Sealed housing for the circuit board that reads a robot's motor position sensors.

- Board: 140 x 84 x 1.6 mm, held at six points, (-64, 0, 64) by ±36 mm from its middle. It stands 6 mm above the floor and needs 20 mm free above it for plugs and wires.
- Cables: five of 8 mm from the sensors, which come from below, and one data line of 8 mm at one end. Each needs its own sealed entry, about 23 mm across its corners.
- It hangs on an upright 3 mm steel wall, held from behind at two points 167 mm apart on its middle line.
- Room: 290 mm wide, 190 high, 120 deep.
- A flat 3 mm aluminium lid with a 1 mm gasket of solid nitrile rubber closes it. Splashes may reach it when the cabinet round it is open.
- 500 a year.

Six entries and a flat sealing rim need solid walls with threads. At 500 a year I mill the box from 6061-T6 flat bar, without a casting tool, and anodise it.

Outside it is 180 x 120 x 44 mm. One pocket, 154 x 104 and 34 deep, leaves a floor of 10 mm and 26 mm free above the board. The floor takes six M3 threads for the board's standoffs and stays closed.

The long walls are 8 mm thick. The lower one has five M16x1.5 threads at a pitch of 30 mm, which leaves 7 mm between the glands' corners. Cables then hang down and lead water away. The data line enters through one end wall.

The end walls are 13 mm thick, because they hold the other screws outside the sealed room: four M4 for the lid, and two blind M6 from behind, 167 mm apart. Neither kind opens into the pocket, so those screws need no seal there.

The brief's 3 mm lid and solid gasket would not seal midway along the long sides, where the screws stand 164 mm apart. Solid rubber asks about 1 MPa, or 8 N per mm of rim, which would bow that lid by 8 mm and leave the gasket loose there. So I ask the lid's designer for a lid 6 mm thick, with M4x16 screws, and a 2 mm gasket of closed-cell sponge rubber in place of the solid one. Round each screw, in an 8.5 mm hole in the gasket, a steel spacer 8 mm across and 1.5 mm thick stops the lid, so the sponge is squeezed by 0.5 mm. That takes about 0.05 MPa, or 0.4 N per mm, and the lid bows by only 0.05 mm, which leaves 0.45 mm of squeeze midway. The screws enter the box by 8.5 mm, and its threads are 11 mm deep. The model below shows only the box, without lid, screws or gasket.

The part in build123d (millimetres):

```python
"""Converter box, drawn lying on its back: z = 0 bears on the steel wall, the lid closes the top, and -y is down when it hangs."""

import math
from collections import namedtuple
from functools import cache
from build123d import *

UP = (0, 0, 1)
LEFT = (0, 1, 0)
RIGHT = (0, -1, 0)
AHEAD = (1, 0, 0)
PITCH = {3: 0.5, 4: 0.7, 5: 0.8, 6: 1, 8: 1.25, 10: 1.5, 12: 1.75, 16: 2, 20: 2.5, 24: 3}
LEAD_IN = 1
STOCK = 3  # the pocket's cut starts this and 1 more above the rim
Motor = namedtuple("Motor", "flange plate corner body length cap pilot circle screw screw_length shaft shaft_length key end_screw plug cable torque peak kg")
MAIN_MOTOR = Motor(192, 16, 250, 180, 210, 58, 180, 215, 12, 35, 32, 58, (10, 8, 40), 8, 30, 14, 32, 80, 27)
WRIST_MOTOR = Motor(130, 12, 170, 116, 195, 40, 110, 145, 8, 25, 19, 40, (6, 6, 25), 6, 24, 10, 9.5, 24, 9.5)
Ring = namedtuple("Ring", "count circle screw length")
Reducer = namedtuple("Reducer", "flange body carrier length flange_from flange_to case_ring output_ring pins pin throw crank_circle spur rated tilt kg motor motor_at bore")
REDUCERS = {  # one for each motor; this part only counts them
    "A1": Reducer(440, 380, 330, 140, 30, 60, Ring(18, 410, 16, 55), Ring(16, 290, 16, 55), 60, 8, 1.7, 238, 0.7, 4900, 20500, 105, MAIN_MOTOR, 235, 100),
    "A2": Reducer(395, 345, 295, 150, 30, 60, Ring(24, 371, 12, 50), Ring(18, 220, 16, 55), 52, 8, 1.6, 176, 4.8, 7000, 15000, 102, MAIN_MOTOR, 235, 0),
    "A3": Reducer(310, 262, 216, 125, 30, 55, Ring(24, 286, 12, 55), Ring(12, 170, 16, 55), 52, 6, 1.3, 128, 4.5, 4900, 11000, 50, MAIN_MOTOR, 270, 0),
    "A5": Reducer(216, 180, 146, 76, 36, 56, Ring(16, 198, 8, 40), Ring(12, 120, 10, 45), 40, 6, 1.1, 90, 3.5, 1225, 3400, 15, WRIST_MOTOR, 138, 0),
    "A6": Reducer(250, 212, 180, 76, 8, 28, Ring(16, 232, 8, 40), Ring(12, 156, 8, 25), 60, 4.5, 0.9, 132, 0.5, 980, 2450, 18, WRIST_MOTOR, 142, 70),
}
RDC = (180, 120, 44)
RDC_WALL = 6
RDC_FLOOR = 10
RDC_LID_SCREWS = [(x, y) for x in (-82, 82) for y in (-52, 52)]
RDC_MOUNTS = [(-83.5, 0), (83.5, 0)]  # blind in the end walls, clear of the sealed room
RDC_GLAND, RDC_GLAND_PITCH, RDC_GLAND_Z, DATA_GLAND_Y = 16, 30, 30, -24  # one gland for each resolver's cable, and one in the end wall for the data line
BOARD_HOLES = [(x, y) for x in (-64, 0, 64) for y in (-36, 36)]


def facing(point, way, along=None):
    """A place whose z points that way."""
    way = Vector(way).normalized()
    along = Vector(along or (AHEAD if abs(way.X) < 0.9 else LEFT))
    return Plane(point, along - way * along.dot(way), way).location


def polar(radius, angle):
    return radius * math.cos(math.radians(angle)), radius * math.sin(math.radians(angle))


def rise(z):
    return Pos(0, 0, z)


def under(z):
    """At height z, looking down."""
    return Pos(0, 0, z) * Rot(180, 0, 0)


def revolved(points):
    with BuildPart() as part:
        with BuildSketch(Plane.XZ):
            Polygon(*points, align=None)
        revolve(axis=Axis.Z)
    return part.part


def outline(points, radius=0):
    with BuildSketch() as sketch:
        add(Face(Wire.make_polygon(points)))
        if radius:
            fillet(sketch.vertices(), radius)
    return sketch.face()


def block(place, width, depth, z0, z1, radius=0):
    corners = [(-width / 2, -depth / 2), (width / 2, -depth / 2), (width / 2, depth / 2), (-width / 2, depth / 2)]
    return place * rise(z0) * Solid.extrude(outline(corners, radius), (0, 0, z1 - z0))


def cut(*solids):
    add(list(solids), mode=Mode.SUBTRACT)


Holes = namedtuple("Holes", "note places d depth thread thread_depth pitch reamed sink", defaults=(0, 0, 0, False, 0))
Seat = namedtuple("Seat", "note place d depth inner fit", defaults=(0, False))  # a bore with a floor from inner to d; with no depth, a faced ring
Pad = namedtuple("Pad", "note place width length depth radius", defaults=(0, 9))
Slot = namedtuple("Slot", "note place radius sweep width depth")  # curved about its place, so many degrees each side of -x


def curved_slot(radius, sweep, width):
    with BuildSketch() as sketch:
        SlotArc(Edge.make_three_point_arc(*(polar(radius, 180 + turn) for turn in (-sweep, 0, sweep))), width)
    return sketch.face()


def tapped(note, places, thread, length, pitch=0, drilled=0):
    pitch = pitch or PITCH[thread]
    return Holes(note, places, round(thread - pitch + 0.001, 1), drilled or length + 2 * pitch, thread, length, pitch)


def removed_by(feature):
    """The metal that a machined feature takes away."""
    if isinstance(feature, Slot):
        return [feature.place * rise(-feature.depth) * Solid.extrude(curved_slot(feature.radius, feature.sweep, feature.width), (0, 0, feature.depth + 1))]
    if isinstance(feature, Pad):
        return [block(feature.place, feature.width, feature.length, -feature.depth, STOCK + 1, feature.radius)]
    r = feature.d / 2
    if isinstance(feature, Seat):
        mouth = [(r, -LEAD_IN), (r + LEAD_IN + 0.5, 0.5), (r + LEAD_IN + 0.5, STOCK + 1)] if feature.fit else [(r, STOCK + 1)]
        return [feature.place * revolved([(0, -feature.depth), (r, -feature.depth), *mouth, (0, STOCK + 1)])]
    mouth = [(r, -feature.thread_depth), (feature.thread / 2, -feature.thread_depth), (feature.thread / 2, 0.5)] if feature.thread else [(r, 0.5)]
    if feature.sink:
        mouth = [(r, r - feature.sink / 2), (feature.sink / 2 + 0.5, 0.5)]
    hole = revolved([(0, -feature.depth - 0.6 * r), (r, -feature.depth), *mouth, (0, 0.5)])
    return [place * hole for place in feature.places]


def machine(features):
    for feature in features:
        if not isinstance(feature, Holes):
            cut(*removed_by(feature))
    if holes := [solid for feature in features if isinstance(feature, Holes) for solid in removed_by(feature)]:
        cut(*holes)


def rectangle(width, length, radius=0):
    return outline([(-width / 2, -length / 2), (width / 2, -length / 2), (width / 2, length / 2), (-width / 2, length / 2)], radius)


GLAND_PLACES = [*(facing(((k - 2) * RDC_GLAND_PITCH, -RDC[1] / 2, RDC_GLAND_Z), RIGHT) for k in range(len(REDUCERS))), facing((RDC[0] / 2, DATA_GLAND_Y, RDC_GLAND_Z), AHEAD)]
CONVERTER_BOX_CUTS = [Pad("board room", rise(RDC[2]), 154, RDC[1] - 2 * RDC_WALL - 4, RDC[2] - RDC_FLOOR), tapped("lid screws", [Pos(*p, RDC[2]) for p in RDC_LID_SCREWS], 4, 11),
                      tapped("standoffs", [Pos(*p, RDC_FLOOR) for p in BOARD_HOLES], 3, 6.5), tapped("mounting", [under(0) * Pos(*p) for p in RDC_MOUNTS], 6, 12),
                      tapped("glands", GLAND_PLACES, RDC_GLAND, 11, 1.5)]


@cache
def make_converter_box():
    with BuildPart() as box:
        extrude(rectangle(*RDC[:2], 6), amount=RDC[2], dir=UP)
        machine(CONVERTER_BOX_CUTS)
    return box.part


result = make_converter_box()
```
